Pushed by a thumb button against a spring of up to 21 N, this rod enters a centrifuge's drive head and spreads two sprung latches so that the rotor can be lifted off. Heights are from the top face of the rotor's crossbar: the latches work on a 25° point in an 8.2 mm hole, are untouched while its tip is above -33.4 mm and free once it is below -40.4 mm, and the stroke is 8 mm. The rod slides in an 8 mm hole from -2 to +5 mm and passes an 8.5 mm hole from -26 to -13 mm; at rest a DIN 6799 clip of size 6, 0.7 mm thick, stops it under the face at -2 mm, and the button's M6 thread, 13 mm deep, starts at +26 mm. The yearly number is 2,000, and the button is screwed on after the clip is fitted.

The tip must rest above -33.4 mm and end below -40.4 mm. Set at -33 mm, an 8 mm stroke takes it to -41 mm, with about half a millimetre to spare at each end.

The point rubs on the latches at every release, so the rod is stainless 420, turned, hardened, ground and blackened. It is 7.9 mm across, with 0.05 mm a side in its guide. The 25° point starts from a 1 mm flat and is 7.4 mm long, a little more than the 7 mm of travel between untouched and free.

The shoulder for the button lies 59 mm above the tip. Above it stands an 11 mm M6 stud with a 2 mm relief at its foot, so the button screws down flat. A groove 0.75 mm wide and 6 mm across takes the clip.

A round rod cannot be held while the button is tightened, so a 3 mm cross hole, 20 mm from the tip, takes a bar.

The model, in CadQuery:

```python
"""Release rod, point down, with the origin at its tip, which rests 33 mm below the crossbar's top face.

PIVOT_Z, YOKE_TOP, BUTTON_Z, ROD_Z and CLIP_Z are heights above the rotor's underside, 64 mm below that face.
"""

from math import radians, tan
import cadquery as cq

YOKE_T = 22
PIVOT_Z = 53
YOKE_TOP = PIVOT_Z + YOKE_T / 2
KNOB_FLOOR, SPIGOT_L, GUIDE_D = 5, 2, 8
STROKE = 8
SPRING_ROOM_H = 13
BUTTON_Z = YOKE_TOP + KNOB_FLOOR + STROKE
STUD_D = 6
STUD_L = 11
RELIEF_D = 4.6
RELIEF_W = 2
ROD_D, ROD_Z, POINT_D, POINT_ANGLE = GUIDE_D - 0.1, 31, 1, 25
TOMMY_D, TOMMY_Z = 3, 20  # a bar in this cross hole holds the rod while the button is screwed on
POINT_L = (ROD_D - POINT_D) / 2 / tan(radians(POINT_ANGLE))
ROD_L = BUTTON_Z + SPRING_ROOM_H - ROD_Z
CLIP_D = 6
CLIP_T = 0.7
CLIP_GROOVE_W = 0.75
CLIP_Z = YOKE_TOP - SPIGOT_L - CLIP_T

rod = (
    cq.Workplane("XZ")
    .polyline([(0, 0), (POINT_D / 2, 0), (ROD_D / 2, POINT_L), (ROD_D / 2, ROD_L), (STUD_D / 2, ROD_L),
               (STUD_D / 2, ROD_L + STUD_L), (0, ROD_L + STUD_L)])
    .close()
    .revolve(360, (0, 0, 0), (0, 1, 0))
    .faces(">Z").edges().chamfer((STUD_D - RELIEF_D) / 2)
)

for d, z, width in ((CLIP_D, CLIP_Z - ROD_Z, CLIP_GROOVE_W), (RELIEF_D, ROD_L, RELIEF_W)):
    groove = cq.Workplane("XY", origin=(0, 0, z)).circle(ROD_D).circle(d / 2).extrude(width)
    rod = rod.cut(groove)

tommy_hole = cq.Workplane("YZ", origin=(0, 0, TOMMY_Z)).circle(TOMMY_D / 2).extrude(ROD_D, both=True)

result = rod.cut(tommy_hole)
```
